- Top of a press's lower fixture. It holds the guide in which a lifting anvil slides, in line with the lift cylinder below.
- Datum: the press axis; x across, y to the back.
- It rests on two side walls, 20 thick, centred on x ±240, from y −40 to 390. Each has M8 threads at y 5 and 345, and 10 mm dowels standing 15 proud at y 55 and 295. The walls get their dowel holes at a trial fit: this piece is set true over the cylinder and screwed down, and its own dowel holes guide drill and reamer into the walls.
- A back wall has M8 threads at x ±150, y 380.
- The guide, about 8 kg of iron, hangs underneath: a 129.85 mm spigot, 15 long, and a 180 flange with four M8 screws from below on a 158 circle, at 45°.
- The anvil passes through the guide. Press force goes through the anvil, not through this piece.
- Yearly need: 12.

What matters here is position, not strength: the guide must stand over its cylinder. I use a flat aluminium plate, 640 × 550 mm, laser cut. The laser leaves the outline good enough, but the 130 mm seat for the guide and the four 10 mm dowel holes are finished in one set-up on the mill, so their positions don't depend on re-clamping.

The thickness is 15 mm. That matches both the guide's spigot and the dowels, so neither stands above the top, and it gives the guide's M8 threads almost two diameters. Those four threads go right through.

The six holes to the walls are plain 9 mm clearance, because the dowels do the locating. At the trial fit they let the plate shift by 0.5 mm each way, until the guide stands true and the walls can be drilled for the dowels. The plate overhangs the side walls by 70 mm on the left and right. Its corners have a 10 mm radius.

The model, in FreeCAD:

```python
"""Table."""

import math
import FreeCAD as App
import Part
from FreeCAD import Vector

Z = Vector(0, 0, 1)

CLEARANCE = {3: 3.4, 4: 4.5, 5: 5.5, 6: 6.6, 8: 9, 10: 11, 12: 13.5, 16: 17.5, 20: 22}
DOWEL_D = 10  # ISO 2338 m6


def circle_of(count, diameter, z, first=0):
    turns = [math.radians(first + k * 360 / count) for k in range(count)]
    return [(diameter / 2 * math.cos(a), diameter / 2 * math.sin(a), z) for a in turns]


def both(size):
    return (-size, size)


PLATE_T = 20
PLATE_R = 10
TABLE_W = 640
TABLE_YS = (-110, 440)
TABLE_T = 15
BOX_X, BOX_YS = 240, (-40, 390)  # middle of the side walls, and their ends
WALL_Y = sum(BOX_YS) / 2
WALL_SCREWS, BACK_WALL_SCREWS = both(170), both(150)
WALL_DOWELS = both(120)  # they line the anvil's guide up with its cylinder
WALL_DOWEL_POINTS = [(x, WALL_Y + y) for x in both(BOX_X) for y in WALL_DOWELS]
WALL_POINTS = [(x, WALL_Y + y) for x in both(BOX_X) for y in WALL_SCREWS] + [(x, BOX_YS[1] - PLATE_T / 2) for x in BACK_WALL_SCREWS]
GUIDE_SPIGOT = 130
GUIDE_PCD = 158


def drill(d, points, depth):
    return [Part.makeCylinder(d / 2, depth, Vector(*p), -Z) for p in points]


TABLE_WALL_HOLES = drill(CLEARANCE[8], [(*p, TABLE_T) for p in WALL_POINTS], TABLE_T)
TABLE_DOWEL_HOLES = drill(DOWEL_D, [(*p, TABLE_T) for p in WALL_DOWEL_POINTS], TABLE_T)
# a tapped hole is drawn at its major diameter
TABLE_HOLES = TABLE_WALL_HOLES + drill(8, circle_of(4, GUIDE_PCD, TABLE_T, 45), TABLE_T)

table = Part.makeBox(TABLE_W, TABLE_YS[1] - TABLE_YS[0], TABLE_T, Vector(-TABLE_W / 2, TABLE_YS[0], 0))
corners = [e for e in table.Edges if e.BoundBox.ZLength > TABLE_T / 2]
table = table.makeFillet(PLATE_R, corners)
spigot = Part.makeCylinder(GUIDE_SPIGOT / 2, TABLE_T)
table = table.cut([spigot] + TABLE_HOLES + TABLE_DOWEL_HOLES)

result = table
Part.show(result)
```
